Three of these make up a ceiling fan's rotor, so we need 60,000 a year. It should look like a piece of furniture, painted white, and push air down at up to 220 rpm, turning anticlockwise as seen from below. The tip is at 660 mm radius.

Datum is the underside of the turning metal disc, 151.5 mm across, that it bolts up to. Each blade has a 120° share of the disc and two M6 screws at 50 mm radius, 30° either side of the middle of that share. Each screw tightens on a steel sleeve, 8 mm outside and 25 long, that stands on the disc. Round the sleeve, under the blade, go a 30 x 2 washer and a spring washer 3 high as fitted. Screw heads end 29.6 below the datum. A standing cap, 175 across, begins 37 below it; keep 2 mm away. A standing shaft with a 20 mm washer is in the middle. Three blades may weigh 2 kg together.

Carved wood gives the look, and cedar keeps it light: about 1.3 litres at 0.38 kg/l is 0.5 kg a blade, where oak would make 2.7 kg for three. Each blade is routed from a 34 mm board with the grain along it, then sanded, painted, weighed and matched in threes.

The root stays a flat 120° wedge of full thickness, 3 mm above the cap, so three blades close into a hub with 1 mm seams. A 24 mm opening clears the shaft's washer.

Sinks 32 wide and 14 deep leave 20 mm of wood under each washer; with both washers that makes the sleeve's 25. The holes are 8.4. They lie 50 apart across the grain, where cedar moves about 1%, or 0.5 mm, in a year, and their play allows 0.8.

Outside the root the blade thins to about 12 and widens to about 165. Its leading edge is at the board's top and its trailing edge near the bottom, which gives 8.3° at three quarters of the radius.

The part in FreeCAD (millimetres):

```python
"""Blade. z = 0 is the root's underside, 34 below the disc that it bolts up to; the middle of its 120 degree share lies 6 degrees from x.
Finished blades are weighed at root and tip, and packed in threes whose moments match within 0.5 g m (2 g at the centre of mass)."""

from math import cos, radians, sin, tan
import FreeCAD as App
import Part
from FreeCAD import Vector

SWEEP = 1320
ROOT_T = 34
HUB_R, ROOT_SKEW, SEAM = 102, 6, 1  # the edges, which are eased when the blade is sanded, are drawn sharp
OUTLINE = [(100, -60), (150, -44), (210, -45), (290, -57), (380, -62), (480, -57), (570, -44), (630, -28), (654, -11), (SWEEP / 2, 8),
           (649, 34), (610, 63), (540, 91), (460, 105), (380, 103), (300, 88), (220, 62), (160, 53), (100, 62)]
STATIONS = [(70, -12, 3, 52), (120, -4, 7.5, 34), (170, 4, 11.5, 21), (220, 9, 11, 15), (270, 11.7, 9.6, 13.2), (320, 13.2, 8.7, 12.6), (370, 14.1, 8.3, 12.3),
            (420, 14.5, 8.3, 12), (470, 14.8, 8.3, 11.8), (520, 15.3, 8.3, 11.6), (570, 16.4, 8.2, 11.4), (620, 18.3, 7.7, 11.2), (670, 21, 7, 11)]
MID_CHORD, HALF_CHORD, UNDER_CAMBER_R, TOP_CAMBER_R = 20, 125, 3000, 1200
BLADE_SCREW_R, BLADE_SCREW_SPREAD, BLADE_HOLE, SINK_D, CENTRE_HOLE = 50, 30, 8.4, 32, 24
BUSHING_L = 25
BLADE_WASHER_T = 2
SPRING_WASHER_H = 3
SINK_H = ROOT_T + BLADE_WASHER_T + SPRING_WASHER_H - BUSHING_L


def polar(r, angle):
    return Vector(r * cos(radians(angle)), r * sin(radians(angle)), 0)


def lean(height, draft):
    """How far a face with that draft moves over its height."""
    return height * tan(radians(draft))


BLADE_HOLES = [polar(BLADE_SCREW_R, ROOT_SKEW + side * BLADE_SCREW_SPREAD) for side in (-1, 1)]


def blade_plan():
    """The outline: a 120 degree wedge, whose corners run smoothly into the next blades."""
    apex = polar(SEAM / 2 / sin(radians(60)), ROOT_SKEW)
    lead, trail = [apex + polar(HUB_R, ROOT_SKEW + side * 60) for side in (-1, 1)]
    # a second point close to each corner sets the curve's direction there
    after_lead = lead + polar(0.01, ROOT_SKEW + 30)
    before_trail = trail - polar(0.01, ROOT_SKEW + 150)
    curve = Part.BSplineCurve()
    curve.interpolate([lead, after_lead, *[Vector(x, y, 0) for x, y in OUTLINE], before_trail, trail])
    return Part.Face(Part.Wire([
        curve.toShape(),
        Part.LineSegment(trail, apex).toShape(),
        Part.LineSegment(apex, lead).toShape(),
    ]))


def scoop(top):
    """What is carved from the board's top or underside: cambered arcs, pitched less toward the tip."""
    camber, away = (TOP_CAMBER_R, 3 * ROOT_T) if top else (UNDER_CAMBER_R, -2 * ROOT_T)
    sections = []
    for x, z, pitch, thickness in STATIONS:
        arc = [Vector(x, MID_CHORD + y, z + top * thickness - lean(y, pitch) - y * y / (2 * camber)) for y in (-HALF_CHORD, 0, HALF_CHORD)]
        corners = [arc[2], Vector(x, arc[2].y, away), Vector(x, arc[0].y, away), arc[0]]
        sides = [Part.LineSegment(a, b).toShape() for a, b in zip(corners, corners[1:])]
        sections.append(Part.Wire([Part.Arc(*arc).toShape(), *sides]))
    return Part.makeLoft(sections, True, False, False, 8)


blade = blade_plan().extrude(Vector(0, 0, ROOT_T))
blade = blade.cut(Part.makeCylinder(CENTRE_HOLE / 2, ROOT_T))
blade = blade.cut(scoop(top=True))
blade = blade.cut(scoop(top=False))
for hole in BLADE_HOLES:
    blade = blade.cut(Part.makeCylinder(BLADE_HOLE / 2, ROOT_T, hole))
    blade = blade.cut(Part.makeCylinder(SINK_D / 2, SINK_H, hole))

result = blade.removeSplitter()
Part.show(result)
```
